A rover's drive turns a corner: a pinion on the motor's axis drives the reducer's input shaft, which stands at right angles to it. Design the gear on that shaft, for a ratio of 2 to 1.

Heights are measured up from the hub face of the reducer's wave generator, on which the gear stands.

- Shaft: 3 mm in diameter, with a flat 0.25 mm deep along the gear's whole length. Its shoulder is at 5.7 mm.
- Pinion: 15 teeth, module 0.4, 25° pressure angle, 6.7 mm over the tips. Its axis is at 1.3 mm and crosses the shaft's. Its teeth reach from 5.2 to 7.5 mm from the shaft's axis.
- Housing: a round chamber 17 mm in diameter, with its roof at 5.9 mm.
- Tooth force: 15 N at stall, after the losses in the motor's gearhead, in both directions. Speed: up to 50 rpm.
- The gear must come off the shaft for shimming.
- Eight a year.

Two to one on a 15-tooth pinion means 30 teeth on a 6 mm pitch radius. The teeth face down onto the pinion, from 5.7 to 6.8 mm radius, within the pinion's own length.

A true face-gear flank needs special tooling. Here each gap is a straight 60° vee, which a simple form cutter mills. It deepens outward by 0.1 mm per mm, so gaps and teeth widen about equally. At 15 N, a tooth 1.1 mm wide sees under 100 MPa in bending.

A 6.4 mm hub fills the height from the generator to the shaft's shoulder and takes an M1.6 set screw on the flat. Between hub and teeth the gear is relieved to a 0.7 mm web, which clears the pinion's end by 0.35 mm.

The blank is turned from 16MnCr5, and the teeth are milled while it is still on the bar, so they run true to the bore. The teeth are then hardened against wear and the bore is ground.

The model, in CadQuery:

```python
"""Crown gear. Its teeth face down. The gaps are straight vees that deepen outward. The generator's hub face lies at z = 7.1"""

import math
import cadquery as cq

WAVE_HUB_TOP = 7.1
INPUT_D = 3
MOTOR_Z = 8.4
MODULE = 0.4
PINION_TEETH = 15
CROWN_TEETH = 30
CROWN_FLANK = 30
CROWN_PITCH_Z = MOTOR_Z + MODULE * PINION_TEETH / 2
CROWN_IN, CROWN_OUT, CROWN_TIP, CROWN_GAP, CROWN_GAP_SLOPE = 5.7, 6.8, 0.27, 0.62, 0.1  # radii; tip and gap from the pitch plane
CROWN_WEB, CROWN_BACK, CROWN_HUB, CROWN_SET_Z = 12.1, 12.8, 6.4, 9
CROWN_SET_THREAD = 1.6

CROWN_TIP_Z = CROWN_PITCH_Z - CROWN_TIP
CROWN_PROFILE = [
    (INPUT_D / 2, WAVE_HUB_TOP),
    (CROWN_HUB / 2, WAVE_HUB_TOP),
    (CROWN_HUB / 2, CROWN_WEB),
    (CROWN_IN, CROWN_WEB),
    (CROWN_IN, CROWN_TIP_Z),
    (CROWN_OUT, CROWN_TIP_Z),
    (CROWN_OUT, CROWN_BACK),
    (INPUT_D / 2, CROWN_BACK),
]
CROWN_GAP_ENDS = [(r, CROWN_PITCH_Z + CROWN_GAP + CROWN_GAP_SLOPE * (r - MODULE * CROWN_TEETH / 2)) for r in (CROWN_IN - 0.2, CROWN_OUT + 0.6)]

(r0, z0), (r1, z1) = CROWN_GAP_ENDS
half = math.tan(math.radians(CROWN_FLANK))
vee = cq.Wire.makePolygon(
    [cq.Vector(r0, 0, z0), cq.Vector(r0, -half, z0 - 1), cq.Vector(r0, half, z0 - 1)],
    close=True,
)
gap = cq.Solid.extrudeLinear(vee, [], cq.Vector(r1 - r0, 0, z1 - z0))
gaps = cq.Workplane("XY").polarArray(0, 0, 360, CROWN_TEETH).eachpoint(lambda loc: gap.moved(loc))

set_hole = (
    cq.Workplane("YZ", origin=(0, 0, CROWN_SET_Z))
    .circle(CROWN_SET_THREAD / 2)
    .extrude(CROWN_HUB)
)

crown = (
    cq.Workplane("XZ")
    .polyline(CROWN_PROFILE)
    .close()
    .revolve(360, (0, 0, 0), (0, 1, 0))
    .cut(gaps)
    .cut(set_hole)
)

result = crown
```
